At the rear of the robot's base, the motor cables, a tool cable and an air hose enter a junction box 124 × 170 mm. I need the plate that closes the box toward the hollow base.

Datum is the box's centre. Box and plate are held by four M6 screws on 108 × 154 mm. Behind the plate the base has a window of 92 × 138 mm, and everything that sticks out there must fit through it. Five screened motor cables arrive at contacts in an upright row, 22 mm apart, the middle one level with the datum. Each takes an M20 × 1.5 gland, 24 mm across flats, which must earth the cable's screen. There are also two M12 × 1.5 glands, one of them for the tool cable, one M16 × 1.5 for an air hose, and an earth wire with an M8 screw. The tool cable's socket and the air inlet sit in the box's outer wall, 28 mm beside the datum, the socket 30 mm above it and the inlet 30 mm below. The box itself is painted aluminium, with a rubber gasket between it and the plate, and must be bonded to the plate. Dusty, dry hall; 300 a year.

The glands have to earth the screens, so the plate must be bare conducting metal. I laser-cut it from S235 and zinc-plate it: paint would insulate the glands, and bare steel would rust under them.

The five M20 glands can't stand in one row at 22 mm, since their hexagons are 24 mm across. I stagger them in two columns, 28 mm apart. Neighbours are then 36 mm apart against 27.7 mm over the corners, each still level with its own contacts, and the outer ones clear the window's edge by 2 mm. The tool cable's gland and the hose gland stand straight behind the tool socket and the air inlet. The other small gland and the earth screw take the space that is left.

All threads are cut in the plate, so the glands need no nuts. At 8 mm thickness an M20 × 1.5 has five turns. Four more M6 threads take screws through the box, which bond it to the plate. Each needs a toothed washer under its head, to bite through the box's paint. The four 6.6 mm corner holes let the main screws pass.

CAD program (FreeCAD, mm):

```python
"""Gland plate. It shuts the junction box off from the open base; its glands grip the cables and earth their screens."""

import FreeCAD as App
import Part
from FreeCAD import Vector

CLEAR = {3: 3.4, 4: 4.5, 5: 5.5, 6: 6.6, 8: 9, 10: 11, 12: 13.5, 16: 17.5, 24: 26}
BOX_W = 124
BOX_H = 170
TOOL_SOCKET_X = 28
MODULE_PITCH = 22
GLAND_PLATE_T, SCREEN_GLAND_X, FRAME_GLAND = 8, (-30, -2), (0, -55)


def corners(w, h):
    return ((w / 2, h / 2), (-w / 2, h / 2), (-w / 2, -h / 2), (w / 2, -h / 2))


def holes(spots, d):
    """Through holes of diameter d at the (x, y) spots."""
    return [Part.makeCylinder(d / 2, GLAND_PLATE_T + 2, Vector(x, y, -1)) for x, y in spots]


BOX_SCREWS = corners(BOX_W - 16, BOX_H - 16)
PLATE_SCREWS = corners(BOX_W - 13, 52)  # they bond the gland plate to the box

screen_gland_holes = holes([(SCREEN_GLAND_X[k % 2], MODULE_PITCH * (k - 2)) for k in range(5)], 20)
thin_gland_holes = holes([(TOOL_SOCKET_X, 30), FRAME_GLAND], 12)
hose_gland_hole = holes([(TOOL_SOCKET_X, -30)], 16)
box_earth_hole = holes([(TOOL_SOCKET_X, 55)], 8)
plate_screw_holes = holes(PLATE_SCREWS, 6)
box_screw_holes = holes(BOX_SCREWS, CLEAR[6])
cuts = screen_gland_holes + thin_gland_holes + hose_gland_hole + box_earth_hole + plate_screw_holes + box_screw_holes

plate = Part.makeBox(BOX_W, BOX_H, GLAND_PLATE_T, Vector(-BOX_W / 2, -BOX_H / 2, 0))
upright_edges = [e for e in plate.Edges if e.BoundBox.ZLength > GLAND_PLATE_T / 2]
plate = plate.makeFillet(6, upright_edges)

result = plate.cut(cuts)
Part.show(result)
```
